- Carries a small robot's shoulder drive on its turning base. Datum: the shoulder axis (x) crosses the vertical turning axis (y) at the origin; z points forward.
- Below: a hub face at y = -67 with a 10 mm pilot, six M3 on a 19 mm circle (first 30° from x) and a 3 mm dowel on 18 mm at 0°. These screws must go in straight from above.
- A 4 mm stop pin stands 2 mm above that face at radius 27, 157.5° from x toward the front at mid-travel. It must be met 152° either way.
- Shoulder drive: 60 mm flange seated at x = 24, 44 mm body toward -x, four M3 at y, z = ±19.1.
- Cover screws, 2.9 mm, along z at (-36.5, -48), (37, -55), (15.5, 27.3); the front cover's 5.8 mm bosses end at z = 6.5, and the rear cover's 8.8 mm bosses seat at z = -3.
- Cable through the pilot; clip screw M2.5 at (-0.1, -33.7).
- 49 N m bending at the drive's lower screws; 17 N m peak about either axis.
- 2,000 a year, indoors.

Foot, upright ring, lugs and web in one piece, 2,000 times a year: I die-cast it in A380 with 1.5° of draft both ways from the plane z = 0, and mill only the faces and bores that fit.

The ring decides the strength. It is 6.4 mm thick at z = 0, and swells to 9.0, draft taken off, behind the two lower screws, where the 49 N m comes in. I estimate 125 MPa there against a yield of 160, to be proved by test.

The foot is 6 mm thick under its screw heads. It stays inside the stop pin's circle, except for a block on the +x side that carries the ends of a 5 mm wide, 2.3 mm deep groove. The pin runs free for the rest of its turn.

A 5.5 mm web with ribs ties the foot to the ring and reaches out to the lower cover lugs. Flutes of 6.5 mm in the web let the M3 heads and a straight driver down to the foot. Counterbores of 6 mm in the lugs locate the cover bosses.

CAD program (FreeCAD, mm):

```python
"""Turret frame."""

import FreeCAD as App
import Part
from FreeCAD import Vector
import math

J2_Z = 180


class LARGE:
    d, bolts, screw = 60, 54, 3  # case, and its eight screws
    stop_circle, stop_d, groove = 54, 4, 5  # end stop: a hardened pin, pressed in an undersize reamed hole
    pilot, link_circle, link_screw, link_count, dowel = 10, 19, 3, 6, 3  # output face
    flex_circle = 18  # flexspline
    seat_z, motor_d = 34, 44  # motor housing


class BIG_SCREW:
    clear, well, boss, under, over, lug_d = 3.2, 6.2, 5.8, 3, 6.5, 8.5


SLIP = 0.02  # the clearance of a pilot, a dowel, or a bonded bearing ring
EDGE = 0.3  # lead-in chamfer
STOP_ANGLE = -22.5
GROOVE_DEPTH = 2.3
OVERRUN = 2
CLIP_REACH = 5.4
CLIP_SCREW = 2.5
CLEAR = {2: 2.2, 2.5: 2.7, 3: 3.2, 4: 4.3, 5: 5.3}

# The planes of J1's hub and J2's case in the frame's coordinates
FOOT = App.Placement(Vector(0, 113 - J2_Z, 0), App.Rotation(Vector(1, 0, 0), Vector(0, 0, 1), Vector(0, -1, 0)))
RING = App.Placement(Vector(58, 0, 0), App.Rotation(Vector(0, -1, 0), Vector(0, 0, 1), Vector(-1, 0, 0)))
J1_ENDS = (-150, 150)
J1_CLOCK = 270

CAST_DRAFT = 1.5
BOSS_SEAT, BOSS_PLAY = 1.5, 0.2  # the counterbore in a lug that locates its boss
DRIVER_D = 6.5  # the way that the turret's web leaves for each screw of its foot
CROWN_LUG, BOSS_RELIEF, CORE_DRAFT = (15.5, 27.3), 0.8, 3  # the ring is notched for the bosses of the turret's top lug
RING_DEPTH = 10
FOOT_T = 6
WEB_T = 5.5
WALL = [(-24, -68), (31, -68), (31, -63), (24, -63), (24, -50), (25.2, -40), (25.2, 33), (17.6, 33),
        (17.6, 10), (14.5, -10), (14.5, -20), (17.6, -27),  # the ring swells behind J2's lower screws
        (17.6, -60.2), (-24, -60.2)]
# The wall's outlines: the radius of a disc round J2's axis, and half heights along the tail that leaves it
VIEWS = {"y": (22, [(-4, 21), (15, 32), (33, 32)]),
         "x": (30.5, [(-2, 30), (-24, 29), (-70, 23)])}
WEB = [[(-17, -64), (-22, -64), (-40, -52), (-38, -42), (-18, -23), (21, -23), (21, -46), (-17, -46)],
       [(22, -64), (41, -60), (41, -50), (22, -40)]]
RIBS = [((-20, -62), (-20, -30), 8), ((13.5, -25), (20, -25), 16), ((13.5, -43), (20, -43), 12)]
LUGS = [(-36.5, -48), (37, -55), CROWN_LUG]
CLIPS = [(-5, -36, 115)]
RIB_T = 3.4
SEAT_PLAY = 3  # round a joint's case


def slope(degrees):
    return math.tan(math.radians(degrees))


def circle_of(d, count, start=0):
    """Places on a bolt circle."""
    return [(d / 2 * math.cos(a), d / 2 * math.sin(a)) for a in (math.radians(start + 360 * k / count) for k in range(count))]


def mount_places(j):
    return circle_of(j.bolts, 4, 45)


def link_places(j):
    return circle_of(j.link_circle, j.link_count, 180 / j.link_count)


def dowel_place(j):
    return circle_of(j.flex_circle, j.link_count)[:1]


def stop_groove(j):
    """The groove in a link's foot in which the joint's stop pin runs."""
    pin = STOP_ANGLE + J1_CLOCK - 90
    past = OVERRUN - math.degrees((j.groove - j.stop_d) / j.stop_circle)
    low, high = pin + J1_ENDS[0] - past, pin + J1_ENDS[1] + past
    middle = (low + high) / 2

    def spot(d, angle, beyond=0):
        a = math.radians(angle)
        return Vector(d / 2 * math.cos(a) - beyond * math.sin(a), d / 2 * math.sin(a) + beyond * math.cos(a), 0)

    outer, inner = j.stop_circle + j.groove, j.stop_circle - j.groove
    arcs = [
        Part.Arc(spot(outer, low), spot(outer, middle), spot(outer, high)),
        Part.Arc(spot(outer, high), spot(j.stop_circle, high, j.groove / 2), spot(inner, high)),
        Part.Arc(spot(inner, high), spot(inner, middle), spot(inner, low)),
        Part.Arc(spot(inner, low), spot(j.stop_circle, low, -j.groove / 2), spot(outer, low))]
    return Part.Face(Part.Wire([arc.toShape() for arc in arcs])).extrude(Vector(0, 0, -GROOVE_DEPTH))


def holes(places, d, z0=-100, z1=100):
    """Cylinders along z."""
    return [Part.makeCylinder(d / 2, abs(z1 - z0), Vector(x, y, min(z0, z1))) for x, y in places]


def tapered(places, d, z0, z1, draft):
    """Bosses or pins along z, d across at z0; a positive draft widens them toward z1."""
    length = abs(z1 - z0)
    ends = [d / 2, d / 2 + length * slope(draft)]
    if z1 < z0:
        ends.reverse()
    return [Part.makeCone(ends[0], ends[1], length, Vector(x, y, min(z0, z1))) for x, y in places]


def placed(shapes, plane):
    return [shape.transformed(plane.toMatrix()) for shape in shapes]


def cut_all(shape, tools):
    for tool in tools:
        shape = shape.cut(tool)
    return shape


def rounded(corners, radius, inset, z):
    """A plan with rounded corners, drawn in by the inset, at height z."""
    points = [Vector(x, y, z) for x, y in corners]
    if sum(a.x * b.y - a.y * b.x for a, b in zip(points, points[1:] + points[:1])) < 0:
        points.reverse()  # anticlockwise
    bends = []
    for k, p in enumerate(points):
        to_last = (points[k - 1] - p).normalize()
        to_next = (points[(k + 1) % len(points)] - p).normalize()
        half = to_last.getAngle(to_next) / 2
        centre = p + (to_last + to_next).normalize() * (radius / math.sin(half))
        start = (p + to_last * (radius / math.tan(half)) - centre).normalize()
        middle = (p - centre).normalize()
        end = (p + to_next * (radius / math.tan(half)) - centre).normalize()
        convex = to_last.cross(to_next).z < 0
        r = radius - inset if convex else radius + inset
        bends.append((centre + start * r, centre + middle * r, centre + end * r))

    edges = []
    for bend, after in zip(bends, bends[1:] + bends[:1]):
        edges.append(Part.Arc(*bend).toShape())
        edges.append(Part.LineSegment(bend[2], after[0]).toShape())
    return Part.Wire(edges)


def drafted(corners, radius, height):
    """A plan drawn up and down from the parting plane, with draft both ways."""
    inset = height * slope(CAST_DRAFT)
    sections = [rounded(corners, radius, inset, -height), rounded(corners, radius, 0, 0), rounded(corners, radius, inset, height)]
    return Part.makeLoft(sections, True, True)


def outline(axis, radius, tail):
    """A disc and its tail, seen along an axis."""
    def spot(at, height):
        return Vector(-200, at, height) if axis == "x" else Vector(at, -200, height)

    # where the tail's first side leaves the disc
    (x0, z0), (x1, z1) = tail[:2]
    dx, dz = x1 - x0, z1 - z0
    a, b, c = dx**2 + dz**2, x0 * dx + z0 * dz, x0**2 + z0**2 - radius**2
    t = (-b + math.sqrt(b**2 - a * c)) / a
    sides = [(x0 + t * dx, z0 + t * dz)] + tail[1:]

    upper = [spot(at, height) for at, height in sides]
    lower = [spot(at, -height) for at, height in sides]
    crown = spot(-math.copysign(radius, tail[-1][0]), 0)
    arc = Part.Arc(upper[0], crown, lower[0]).toShape()
    profile = Part.Wire([arc] + Part.makePolygon(lower + upper[::-1]).Edges)
    return Part.Face(profile).extrude(Vector(400, 0, 0) if axis == "x" else Vector(0, 400, 0))


def standing_wall(plan, views):
    """A drafted wall, trimmed to its outlines."""
    wall = drafted(plan, 1.5, 33)
    for axis, (radius, tail) in views.items():
        wall = wall.common(outline(axis, radius, tail))
    return wall


def rib_plan(start, end):
    start, end = Vector(*start, 0), Vector(*end, 0)
    along = (end - start).normalize()
    side = Vector(-along.y, along.x, 0) * (RIB_T / 2)
    a, b = start - along * 1.2, end + along * 1.2
    return [(p.x, p.y) for p in (a - side, b - side, b + side, a + side)]


def ring_core(j, length):
    """The slide's tapered plug, which cores the ring from its front."""
    tip = j.motor_d / 2 - 0.8
    z = j.seat_z + RING_DEPTH - length
    return Part.makeCone(tip + length * slope(2), tip, length, Vector(0, 0, z))


def frame_casting(j, s):
    """A link's frame as it leaves the die: foot, ring, web, ribs and lugs, with stock on the faces that fit."""
    webs = [drafted(corners, 1, WEB_T / 2) for corners in WEB]
    frame = webs[0].fuse(webs[1])
    # flutes in the web let the foot's screws ride in on a straight driver
    frame = cut_all(frame, placed(holes(link_places(j), DRIVER_D, -100, -2 * FOOT_T), FOOT))
    frame = frame.fuse(standing_wall(WALL, VIEWS)).removeSplitter()
    for end, boss in ((s.over + BOSS_SEAT, s.lug_d - 1), (-s.under, s.well + 2.6)):
        for notch in tapered([CROWN_LUG], boss + BOSS_RELIEF, end, math.copysign(30, end), CORE_DRAFT):
            # turned so that the cone's seam is clear of the ring
            frame = frame.cut(notch.rotated(Vector(*CROWN_LUG, 0), Vector(0, 0, 1), 180))
    for start, end, height in RIBS:
        frame = frame.fuse(drafted(rib_plan(start, end), 0.8, height))
    for end in (s.over + BOSS_SEAT, -s.under):
        for lug in tapered(LUGS, s.lug_d, 0, end, -CAST_DRAFT):
            frame = frame.fuse(lug)
    frame = frame.removeSplitter()
    return cut_all(frame, placed([ring_core(j, RING_DEPTH + 2)], RING))


def seat_slot(j):
    """The cut that flattens the foot under its screws' heads."""
    cutter = 8
    reach = max(x for x, _ in link_places(j)) + j.link_screw * 0.9 + 0.2
    drop = max(y for _, y in link_places(j)) + j.link_screw * 0.9 + 0.8
    y, r = FOOT.Base.y + FOOT_T + cutter / 2, cutter / 2
    a, b = Vector(-reach, y - r, -drop), Vector(reach, y - r, -drop)
    c, d = Vector(reach, y + r, -drop), Vector(-reach, y + r, -drop)
    profile = Part.Wire([
        Part.LineSegment(a, b).toShape(),
        Part.Arc(b, Vector(reach + r, y, -drop), c).toShape(),
        Part.LineSegment(c, d).toShape(),
        Part.Arc(d, Vector(-reach - r, y, -drop), a).toShape()])
    return Part.Face(profile).extrude(Vector(0, 0, 60))


def clip_screws():
    return [(x + CLIP_REACH * math.sin(math.radians(heading)), y - CLIP_REACH * math.cos(math.radians(heading)))
            for x, y, heading in CLIPS]


j, s = LARGE, BIG_SCREW

piece = frame_casting(j, s)
piece = cut_all(piece, holes(LUGS, s.clear))
piece = cut_all(piece, holes(LUGS, s.boss + BOSS_PLAY, s.over, s.over + BOSS_SEAT))
piece = cut_all(piece, holes(clip_screws(), CLIP_SCREW))
piece = piece.cut(seat_slot(j))

# the foot: face, stop groove, pilot bore, screw and dowel holes
behind = -FOOT_T - 1
foot_cuts = [Part.makeBox(70, 70, 3, Vector(-35, -35, 0)), stop_groove(j)]
foot_cuts += holes([(0, 0)], j.pilot, behind, 1)
foot_cuts += tapered([(0, 0)], j.pilot, -EDGE, 1, 45)
foot_cuts += holes(link_places(j), CLEAR[j.link_screw], behind, 1)
foot_cuts += holes(dowel_place(j), j.dowel + SLIP, behind, 1)
piece = cut_all(piece, placed(foot_cuts, FOOT))

# the ring: seat, bore and threads
seat = j.seat_z
# turned so that the cylinder's seam is clear of the wall
ring_cuts = [hole.rotated(Vector(0, 0, 0), Vector(0, 0, 1), 180) for hole in holes([(0, 0)], j.d + SEAT_PLAY, seat - 3, seat)]
ring_cuts += holes([(0, 0)], j.motor_d, seat - 1, seat + RING_DEPTH)
ring_cuts += tapered([(0, 0)], j.motor_d, seat + 0.5, seat - 1, 45)
ring_cuts += holes(mount_places(j), j.screw, seat - 1, seat + RING_DEPTH)
piece = cut_all(piece, placed(ring_cuts, RING))

result = piece.removeSplitter()
Part.show(result)
```
